- Upper tie of a drone's inner frame. It joins six arm ribs, carries the battery tray, and holds both battery sockets so that the tray lifts out without leads.
- Datum: centre axis, bearings from x.
- Ribs at every 60° from bearing 0 offer two M4 clinch nuts each, 120 mm out and 30 mm to either side. At full thrust each rib pushes inward with about 790 N.
- On each rib's bearing an arm tube of 44 mm starts at radius 132 and runs outward through the ring's level.
- The tray lies flat on top, and is held by four M4 thumb screws at radius 123, bearings 0, 90, 180 and 270.
- Sockets at radius 134, bearings 30 and 150: body 16 mm radially by 34 mm, two M3 screws 45 mm apart.
- Two lid cords, 1.5 mm thick, are knotted on beside the sockets.
- It must pass a round opening of 304 mm, and leave the middle free for electronics 200 mm across.
- 200 pieces yearly, indoors of the shell.

A ring suits six equal inward pushes round a free middle. It is laser-cut from 3 mm 6061-T6, then drilled and countersunk in a jig.

The thickness follows from the tray: it lies flat on the ring, so the twelve rib screws must be flush. An M4 countersink is 2.2 mm deep and leaves 0.8 mm below it; a 1.5 mm sheet couldn't hold the head.

The ring runs from radius 116 to 131, which centres its 15 mm width on the rib screws at 123.7 and on the thumb screws, and leaves 1 mm to the arm tubes. Four holes of 5.4 mm take press-in nuts for the thumb screws.

At each socket a shelf of 26 x 62 mm widens the ring outward to 147. Without it the socket's hole, which reaches to 142, would break through the ring's outer edge. The shelves' corners stay within radius 150, so the piece passes the opening. A 3 mm hole in each shelf takes a cord.

CAD program (FreeCAD, mm):

```python
"""Tray support. The frame's upper ring. It holds the packs' sockets, so that the tray lifts out with no lead on it."""

import math
import FreeCAD as App
import Part
from FreeCAD import Vector


def sind(angle):
    return math.sin(math.radians(angle))


def cosd(angle):
    return math.cos(math.radians(angle))


def polar(radius, angle, z=0):
    return Vector(radius * cosd(angle), radius * sind(angle), z)


def rounded_plate(length, width, radius, height):
    plate = Part.makeBox(length, width, height, Vector(-length / 2, -width / 2, 0))
    corners = [e for e in plate.Edges if abs(e.CenterOfMass.z - height / 2) < 0.001]
    return plate.makeFillet(radius, corners)


Z = Vector(0, 0, 1)
M3_CLEAR = 3.4
M4_CLEAR = 4.5
M4_SINK = 8.96
ARMS = 6
BEARINGS = [360 / ARMS * k for k in range(ARMS)]
STAY_HOLE = 3
CORNER_R = 2
EAR_HOLE = (120, 30)
SUPPORT_IN, SUPPORT_OUT, SUPPORT_T, SUPPORT_SHELF, STAY_ON_SHELF = 116, 131, 3, (26, 62, 5), (8.5, 26)
THUMB_R = 123
PRESS_HOLE = 5.4
MAIN_R = 134
MAIN_BEARINGS = [30, 150]
MAIN_BODY = (34, 16)
MAIN_SCREWS = 45
MAIN_SEATS = [App.Placement(polar(MAIN_R, b), App.Rotation(Z, b)) for b in MAIN_BEARINGS]
STAY_SEATS = [place.multVec(Vector(STAY_ON_SHELF[0], side * STAY_ON_SHELF[1], 0)) for place, side in zip(MAIN_SEATS, (-1, 1))]
EAR_HOLES = [App.Rotation(Z, b).multVec(Vector(EAR_HOLE[0], side * EAR_HOLE[1], 0)) for b in BEARINGS for side in (1, -1)]
THUMB_HOLES = [polar(THUMB_R, 90 * k) for k in range(4)]

# Disc with its seam under the first shelf
support = Part.makeCylinder(SUPPORT_OUT, SUPPORT_T).rotated(Vector(0, 0, 0), Z, MAIN_BEARINGS[0])
shelf = rounded_plate(*SUPPORT_SHELF, SUPPORT_T)
support = support.multiFuse([shelf.transformed(seat.toMatrix()) for seat in MAIN_SEATS]).removeSplitter()

# Inside corners where the shelves leave the ring
corners = [
    e for e in support.Edges
    if e.CenterOfMass.y > 1
    and abs(math.hypot(e.CenterOfMass.x, e.CenterOfMass.y) - SUPPORT_OUT) < 0.005
    and abs(e.CenterOfMass.z - SUPPORT_T / 2) < 0.001
]
support = support.makeFillet(4, corners)

cuts = [Part.makeCylinder(SUPPORT_IN, SUPPORT_T)]
cuts += [Part.makeCylinder(PRESS_HOLE / 2, SUPPORT_T, p) for p in THUMB_HOLES]
cuts += [Part.makeCylinder(STAY_HOLE / 2, SUPPORT_T, p) for p in STAY_SEATS]

body = rounded_plate(MAIN_BODY[1] + 0.4, MAIN_BODY[0] + 0.4, CORNER_R, SUPPORT_T)
for seat in MAIN_SEATS:
    cuts.append(body.transformed(seat.toMatrix()))
    for side in (-1, 1):
        cuts.append(Part.makeCylinder(M3_CLEAR / 2, SUPPORT_T, seat.multVec(Vector(0, side * MAIN_SCREWS / 2, 0))))

# 90 degree countersinks from the top
sink_depth = (M4_SINK - M4_CLEAR) / 2
for p in EAR_HOLES:
    hole = Part.makeCylinder(M4_CLEAR / 2, SUPPORT_T, p)
    sink = Part.makeCone(M4_CLEAR / 2, M4_SINK / 2, sink_depth, p + Vector(0, 0, SUPPORT_T - sink_depth))
    cuts.append(hole.fuse(sink))

result = support.cut(cuts).removeSplitter()
Part.show(result)
```
